A robot's torso is made as a front and a back shell that meet in an upright plane through the shoulders. Their walls are too thin to be joined edge to edge, so each side needs a backing that both shells are fixed to.

Datum: the seam's plane, with heights from the floor (mm).

- Outer half width of the torso along the seam, at each height: 1020: 97; 1070: 107; 1130: 119; 1185: 127; 1222: 130; 1249: 125; 1269: 99; 1289: 62; 1308: 41. The curve is smooth, the wall 2.5 thick, in ABS.
- A 20 mm arm tube passes through the side at height 1204, its axis 19 in front of the seam.
- The neck's inner parts begin at 1301, and the waist's locating lip ends at 1033.
- The open shells spring a little, so some play is needed.
- 400 a year; left and right should be the same piece.

Everything the rib must follow lies in one plane, so it can be a flat piece milled from 8 mm sheet. ABS matches the shells and bonds to them with the same adhesive. It isn't cut by laser, which melts and chars ABS this thick and drives hydrogen cyanide out of it.

Set across the seam, the 8 mm thickness gives each shell a 4 mm land. That leaves 5 mm to the arm tube in front. The outer edge repeats the torso's curve 2.7 mm further in: 2.5 mm for the wall and 0.2 mm for a gap-filling glue line. The inner edge runs 8 mm deeper, so the strip has a square section that holds the halves in shape while the glue sets.

It runs from 1040 to 1298 and so stays between the waist's lip and the neck in one length, over the shoulder. Being flat, it turns round to serve the other side.

CAD program (CadQuery, mm):

```python
"""Torso seam rib, lying flat: x runs outward from the torso's middle, y is the height from the floor, and the seam's plane lies at z = 4."""

import math
import cadquery as cq

HEM = 22
SEAM_X = -8  # where the front and back halves of torso and head meet
NECK_Z = 1348
WALL = 2.5  # the mean wall of torso, head and arms; their inside is the tooled face, and the seams are sanded flush before painting
FILL = 0.2  # glue line at the rib: the open halves spring to fit, and gap-filling methacrylate takes up the rest
BODY = [(-30, -220, 220, 220, 0, 2, 2, 0), (HEM, -247, 247, 247, 0, 2, 2, 0), (50, -255, 255, 255, 0, 2, 2, 0), (90, -260, 260, 260, 0, 2, 2, 0),
        (150, -261, 263, 260, 1, 2.05, 2, 0), (230, -255, 265, 256, 5, 2.1, 2, 0), (330, -242, 261, 247, 10, 2.1, 2, 0), (440, -223, 250, 232, 14, 2.05, 2, 0),
        (550, -199, 233, 213, 18, 2, 2, 0), (660, -167, 212, 187, 24, 2, 2, 0), (770, -125, 186, 154, 31, 2, 2, 0), (860, -85, 154, 122, 33, 2.05, 2.05, 0),
        (920, -56, 132, 101, 27, 2.2, 2.1, 0), (970, -44, 121, 94, 10, 2.4, 2.2, 0), (1020, -44, 119, 97, SEAM_X, 2.55, 2.3, 0), (1070, -53, 122, 107, SEAM_X, 2.55, 2.4, 3),
        (1130, -68, 129, 119, SEAM_X, 2.4, 2.5, 7), (1185, -79, 132, 127, SEAM_X, 2.3, 2.5, 11), (1222, -82, 117, 130, SEAM_X, 2.25, 2.5, 5), (1249, -79, 89, 125, SEAM_X, 2.3, 2.4, 0),
        (1269, -72, 64, 99, SEAM_X, 2.2, 2.2, 0), (1289, -60, 44, 62, SEAM_X, 2, 2, 0), (1308, -50, 33, 41, SEAM_X, 2, 2, 0), (1328, -46, 29, 35, SEAM_X, 2, 2, 0),
        (NECK_Z, -47, 31, 36, SEAM_X, 2, 2, 0), (1375, -50, 34, 39, SEAM_X, 2, 2, 0)]


def smooth(rows, run):
    """The natural cubic spline through rows, as a function of the distance along them."""
    steps = [b - a for a, b in zip(run, run[1:])]
    rates = [[(v - u) / h for u, v in zip(a, b)] for a, b, h in zip(rows, rows[1:], steps)]
    slopes = [rates[0], *rates]
    for _ in range(25):
        inner = [[(g * (3 * p - a) + h * (3 * q - b)) / (2 * (g + h)) for p, q, a, b in zip(rates[k], rates[k + 1], slopes[k], slopes[k + 2])] for k, (h, g) in enumerate(zip(steps, steps[1:]))]
        slopes = [[(3 * r - s) / 2 for r, s in zip(rates[0], slopes[1])], *inner, [(3 * r - s) / 2 for r, s in zip(rates[-1], slopes[-2])]]

    def row(s):
        k = min(max(sum(r <= s for r in run) - 1, 0), len(steps) - 1)
        h, t = steps[k], (s - run[k]) / steps[k]
        return [(1 + 2 * t) * (1 - t) ** 2 * a + t * (1 - t) ** 2 * h * p + t * t * (3 - 2 * t) * b + t * t * (t - 1) * h * q for a, b, p, q in zip(rows[k], rows[k + 1], slopes[k], slopes[k + 1])]

    return row


def oval(turn, fullness):
    """A point of the unit superellipse; fullness 2 is a circle."""
    c, s = math.cos(math.radians(turn)), math.sin(math.radians(turn))
    r = (abs(c) ** fullness + abs(s) ** fullness) ** (-1 / fullness)
    return c * r, s * r


def upright(turn, z, back, front, half, mid, before, behind, bust):
    """A point of a level section of body or head."""
    u, v = oval(turn, before if math.cos(math.radians(turn)) > 0 else behind)
    swell = bust * math.exp(-(((abs(v) - 0.5) / 0.24) ** 2)) * math.tanh(2.5 * u * u)
    return cq.Vector(mid + (u * (front - mid) + swell if u > 0 else u * (mid - back)), v * half, z)


class Form:
    """A smooth surface through rows of sizes."""

    def __init__(self, section, rows, along):
        self.section = section
        self.run = [0]
        for a, b in zip(rows, rows[1:]):
            self.run.append(self.run[-1] + math.dist([a[i] for i in along], [b[i] for i in along]))
        self.row = smooth(rows, self.run)

    def point(self, s, turn, lift=0):
        """The point lifted off the surface along the outward normal."""
        at = lambda s, turn: self.section(turn, *self.row(s))
        normal = (at(s, turn + 0.5) - at(s, turn - 0.5)).cross(at(s + 0.5, turn) - at(s - 0.5, turn)).normalized()
        return at(s, turn) + normal * lift

    def where(self, column, size):
        """How far along the rows that size is reached."""
        low, high = 0, self.run[-1]
        while high - low > 0.001:
            low, high = ((low + high) / 2, high) if self.row((low + high) / 2)[column] / size < 1 else (low, (low + high) / 2)
        return low


body_form = Form(upright, BODY, (0, 3))

SEAM_RIB_T = 8  # flat ribs lie across the seams of torso, head and arms: both halves are bonded onto them


def seam_rib(form, play, deep, turn, start, end):
    """It follows the inside of a wall, at turn degrees round the form, from start to end along it."""
    path = [start + (end - start) * k / 60 for k in range(61)]
    outer, inner = ([(p.y, p.z) for p in (form.point(s, turn, -WALL - depth) for s in path)] for depth in (play, play + deep))
    return (
        cq.Workplane("XY")
        .spline(outer)
        .lineTo(*inner[-1])
        .spline(inner[-2::-1], includeCurrent=True)
        .close()
        .extrude(SEAM_RIB_T)
    )


TORSO_SEAM = (1040, 1298)

result = seam_rib(body_form, FILL, SEAM_RIB_T, 90, *(body_form.where(0, z) for z in TORSO_SEAM))
```
